A mobile robot carries four clutch assemblies on its deck, each in a nest of its own. The part weighs 3.6 kg and stands on a flat foot of 130 mm diameter. From there it flares to 200 over a height of 22, where its rim begins.

The arm sets it down from above, up to 5 mm off centre, and the nest must centre it. Gripper fingers reach in to 100 mm from the axis and 15 below the rim; leave them 25 mm above the tray floor. The nest stands on that floor, 3 mm thick, over an 8 mm deck with two M5 threads, 57 to each side of the axis. The vehicle brakes at 2 m/s². Coolant drips from the parts, and their machined feet must not be marked. Volume is 400 a year.

Acetal won't mark a machined foot and doesn't mind coolant. The shape is round, so the nest is turned from hollow bar.

The seat is 24 above the tray floor. The rim then lies 46 up, and the fingers keep 46 − 15 = 31 below them. Above the seat a cone follows the part's own flare for 10 mm, with 0.3 clearance. It rises 10 over a width of 16, a slope of 0.63. That is well above the friction of steel on acetal, so a part set down 5 off slides to the centre. Braking pushes with only 3.6 × 2 = 7 N, which the cone holds easily.

The outside is 180, which keeps 10 from the fingers. A 96 bore lets coolant drain off the seat, which is 17 wide. Two countersunk M5 holes at 57 lie in that seat, with their heads below the surface so the foot stands flat.

The tray floor closes the bore below. With a plain underside some coolant may seep out under the nest, but the rest gathers in the bore, and after 0.17 litres it stands at the seat and wets the foot. So the underside has two grooves, 8 wide and 3 deep, from the bore to the outside, at right angles to the line of the screws. One pass of an 8 mm cutter mills both. The coolant runs out onto the tray, whose rim holds it, and there it takes about 7 litres to reach the seats.

CAD program (build123d, mm):

```python
"""Nest."""

import math
from collections import namedtuple
from functools import cache
from types import SimpleNamespace
from build123d import *

NEST_D = 180
NEST_BORE = 96
NEST_SEAT = 24
NEST_H = 34
NEST_SCREW = 57
NEST_DRAIN = (8, 3)  # width and depth of the grooves that let coolant out of the bore
WORK = SimpleNamespace(d=225, h=62, foot=130, dish=200, dish_h=22, flange_t=6, lugs=12)
CLEAR = {3: 3.4, 4: 4.5, 5: 5.5, 6: 6.6, 8: 9, 10: 11}
SINK_HEAD, SINK_BELOW = 2.24, 0.3
DOWN = (0, 0, -1)
Drilled = namedtuple("Drilled", "at along d depth kind blind sink bore pitch", defaults=("plain", False, 0, None, None))


def sunk(at, along, m, depth):
    return Drilled(at, along, CLEAR[m], depth, sink=SINK_HEAD * m + 2 * SINK_BELOW)


def drill(holes):
    """Cuts the holes from the part that is being built. A blind thread has its core hole three pitches deeper."""
    tools = []
    for h in holes:
        mouth = Plane(h.at, z_dir=h.along)
        tools.append(Solid.make_cylinder(h.d / 2, h.depth, mouth))
        if h.kind == "tap" and h.blind:
            tools.append(Solid.make_cylinder((h.d - h.pitch) / 2, 3 * h.pitch, mouth.offset(h.depth)))
        if h.sink:
            tools.append(Solid.make_cone(h.sink / 2 + 1, h.d / 2, (h.sink - h.d) / 2 + 1, mouth.offset(-1)))
        if h.bore:
            tools.append(Solid.make_cylinder(h.bore[0] / 2, h.bore[1], mouth))
    add(tools, mode=Mode.SUBTRACT)


def broken(profile):
    """The corners (r, z) of a turned profile; a third number is the chamfer at that corner."""
    out = []
    for k, p in enumerate(profile):
        if len(p) == 2:
            out.append(p)
            continue
        for q in (profile[k - 1], profile[(k + 1) % len(profile)]):
            share = p[2] / math.dist(p[:2], q[:2])
            out.append((p[0] + (q[0] - p[0]) * share, p[1] + (q[1] - p[1]) * share))
    return out


def section(profile, plane=Plane.XZ):
    """The half section of a turned shape, to be revolved."""
    return Face(Wire.make_polygon([plane.from_local_coords(p) for p in broken(profile)]))


def turned(profile, holes=()):
    with BuildPart() as part:
        revolve(section(profile), Axis.Z)
        if holes:
            drill(holes)
    return part.part


NEST_MOUTH = WORK.foot / 2 + (NEST_H - NEST_SEAT) * (WORK.dish - WORK.foot) / 2 / WORK.dish_h
NEST_PROFILE = [(NEST_BORE / 2, 0), (NEST_D / 2, 0), (NEST_D / 2, NEST_H, 2), (NEST_MOUTH + 0.3, NEST_H), (WORK.foot / 2 + 0.3, NEST_SEAT), (NEST_BORE / 2, NEST_SEAT, 1)]
NEST_HOLES = [sunk((s * NEST_SCREW, 0, NEST_SEAT), DOWN, 5, NEST_SEAT) for s in (1, -1)]


@cache
def make_nest():
    body = turned(NEST_PROFILE, NEST_HOLES)
    with BuildPart() as nest:
        add(body)
        Box(NEST_DRAIN[0], NEST_D + 2, 2 * NEST_DRAIN[1], mode=Mode.SUBTRACT)  # across the underside, clear of the screws
    return nest.part


result = make_nest()
```
